- Turns a clockwork timer on the front of a café toaster and shows the minutes left.
- Datum: the panel's face, on the shaft's axis.
- Shaft: 6 mm, with a flat that leaves 4.5 mm, standing 25 mm out of the panel. It turns 270°. At zero its flat faces straight down the panel, and the zero dot lies straight above the shaft.
- Two screw heads, 8 mm across and 3.1 high, stand on the panel 14 mm from the axis. The knob turns over them.
- Minute dots, 1.6 mm across, lie on a 28 mm radius and must stay visible.
- Torque: up to 1.5 N·m by hand against the end stop.
- Greasy fingers, a wet cloth, a warm panel.
- It must pull off for service.
- 6,000 a year, two per toaster.

Six thousand a year pays for an injection mould, and PA6 is tough and stands grease and warmth. The skirt is 46 mm across, which leaves 4 mm to the dots, and it hides the timer's screws. The knob rides 1 mm off the panel and is hollow underneath, so the screw heads pass below it.

A 26 mm boss gives the fingers a hold. From it a pointer runs out to the skirt's edge, tapering from 14.5 to 8 mm, with a sunk index line. At full torque a finger on its tip pushes 1,500 / 23 = 65 N.

Boss and pointer are cored to walls of about 2.3 mm, so that thick places do not sink. The hub's bore is flatted like the shaft. Its first 6 mm are wider and straight, to seat a bought spring clip that grips the shaft yet lets the knob pull off. Beyond that, a slightly tapered bore guides the shaft's tip.

The model, in FreeCAD:

```python
"""Knob. Z = 0 is its underside, 1 mm off the panel's face; the pointer lies toward +Y, opposite the shaft's flat."""

import math

import FreeCAD as App
import Part
from FreeCAD import Vector

SKIRT_D, SKIRT_H, BOSS_D, BOSS_FOOT, KNOB_H, KNOB_LIFT = 46, 3, 26, 6, 26, 1
POINTER_ROOT, POINTER_TIP, POINTER_H, POINTER_SLOPE = 14.5, 8, 14, 35
KNOB_WALL = 2.3
CLIP_T = 0.4
CLIP_L = 6
TIP_PLAY = 0.5
SHAFT_D, SHAFT_FLAT, SHAFT_L = 6, 4.5, 25  # standard 6 mm flatted shaft


def pointer(inset):
    """The knob's pointer, or with an inset the room that is cored out of it."""
    root, tip, ends = POINTER_ROOT / 2 - inset, POINTER_TIP / 2 - inset, (BOSS_D / 2 - 2 * KNOB_WALL, SKIRT_D / 2 - inset)
    slope = math.radians(POINTER_SLOPE)
    lean = (tip - root) / (ends[1] - ends[0])

    def section(z):
        draft = z * math.tan(math.radians(1.5))
        side = draft * math.hypot(1, lean)
        near, far = ends[0] + draft, ends[1] - draft
        half_near, half_far = root + lean * draft - side, tip - lean * draft - side
        return Part.makePolygon([
            Vector(-half_near, near, z),
            Vector(half_near, near, z),
            Vector(half_far, far, z),
            Vector(-half_far, far, z),
            Vector(-half_near, near, z),
        ])

    wedge = Part.makeLoft([section(0), section(KNOB_H - KNOB_WALL - inset)], True, True)
    above = Part.makeBox(100, 100, 50, Vector(-50, -50, -inset))
    above = above.rotated(Vector(0, 0, 0), Vector(1, 0, 0), -POINTER_SLOPE)
    above = above.translated(Vector(0, SKIRT_D / 2, POINTER_H))
    # index line
    run, rise = 12 / 2 * math.cos(slope), 12 / 2 * math.sin(slope)
    corners = [(-run, rise), (-run, rise - 0.4), (run, -rise - 0.4), (run, -rise), (-run, rise)]
    line = Part.Face(
        Part.makePolygon([Vector(-1.4 / 2, SKIRT_D / 2 + y, POINTER_H + z) for y, z in corners])
    ).extrude(Vector(1.4, 0, 0))
    return wedge.cut(above).cut(line)


def flatted(z, length, more=0, taper=0):
    radius, flat = (SHAFT_D + more) / 2, SHAFT_FLAT - (SHAFT_D - more) / 2
    draft = length * math.tan(math.radians(taper))
    if taper:
        pin = Part.makeCone(radius, radius - draft, length, Vector(0, 0, z))
    else:
        pin = Part.makeCylinder(radius, length, Vector(0, 0, z))
    corners = [(-flat, z), (SHAFT_D, z), (SHAFT_D, z + length), (-flat + draft, z + length), (-flat, z)]
    kept = Part.Face(
        Part.makePolygon([Vector(-SHAFT_D, y, h) for y, h in corners])
    ).extrude(Vector(2 * SHAFT_D, 0, 0))
    return pin.common(kept)


def profile(corners):
    """Edges in the XZ plane along corners given as (x, z, fillet radius)."""
    points = [Vector(x, 0, z) for x, z, _ in corners]
    edges, start = [], points[0]
    for i in range(1, len(points) - 1):
        corner, radius = points[i], corners[i][2]
        if not radius:
            edges.append(Part.LineSegment(start, corner).toShape())
            start = corner
            continue
        back = (points[i - 1] - corner).normalize()
        ahead = (points[i + 1] - corner).normalize()
        half = back.getAngle(ahead) / 2
        reach = radius / math.tan(half)
        middle = corner + (back + ahead).normalize() * (radius / math.sin(half) - radius)
        first, last = corner + back * reach, corner + ahead * reach
        edges.append(Part.LineSegment(start, first).toShape())
        edges.append(Part.Arc(first, middle, last).toShape())
        start = last
    edges.append(Part.LineSegment(start, points[-1]).toShape())
    return edges


skirt, boss, hub, bore = SKIRT_D / 2, BOSS_D / 2, SHAFT_D / 2 + 2, SHAFT_L - KNOB_LIFT
roof, dome = KNOB_H - KNOB_WALL, (boss - 2.2, KNOB_H - 0.4)
top = KNOB_H + 1
dome_r = (dome[0] ** 2 + (top - dome[1]) ** 2) / (2 * (top - dome[1]))
dome_mid = (dome[0] / 2, top - dome_r + math.sqrt(dome_r**2 - (dome[0] / 2) ** 2))

outline = profile([
    (0, top, 0),
    (0, 0, 0),
    (skirt, 0, 0),
    (skirt - 0.1, SKIRT_H, 0.8),
    (boss, BOSS_FOOT, 0.8),
    (boss - 0.8, KNOB_H, 0.8),
    (boss - 2, KNOB_H, 0),
    (dome[0], dome[1], 0),
])
crown = Part.Arc(
    Vector(dome[0], 0, dome[1]), Vector(dome_mid[0], 0, dome_mid[1]), Vector(0, 0, top)
).toShape()
knob = Part.Face(Part.Wire(outline + [crown])).revolve(Vector(0, 0, 0), Vector(0, 0, 1), 360)
knob = knob.fuse(pointer(0)).removeSplitter()

# the hollow clears the timer's screws
hollow = profile([
    (hub, 0, 0),
    (skirt - KNOB_WALL, 0, 0),
    (skirt - 4, 2.6, 1),
    (boss - KNOB_WALL, 3.5, 1),
    (boss - KNOB_WALL - 0.8, roof, 1),
    (hub + 0.4, roof, 1),
    (hub, 0, 0),
])
core = Part.Face(Part.Wire(hollow)).revolve(Vector(0, 0, 0), Vector(0, 0, 1), 360)
knob = knob.cut(core).cut(pointer(KNOB_WALL))

# straight seat for the clip
knob = knob.cut(flatted(0, CLIP_L, 2 * CLIP_T))
# guide for the shaft's tip
knob = knob.cut(flatted(CLIP_L, bore - CLIP_L, TIP_PLAY, taper=0.55))

result = knob
Part.show(result)
```
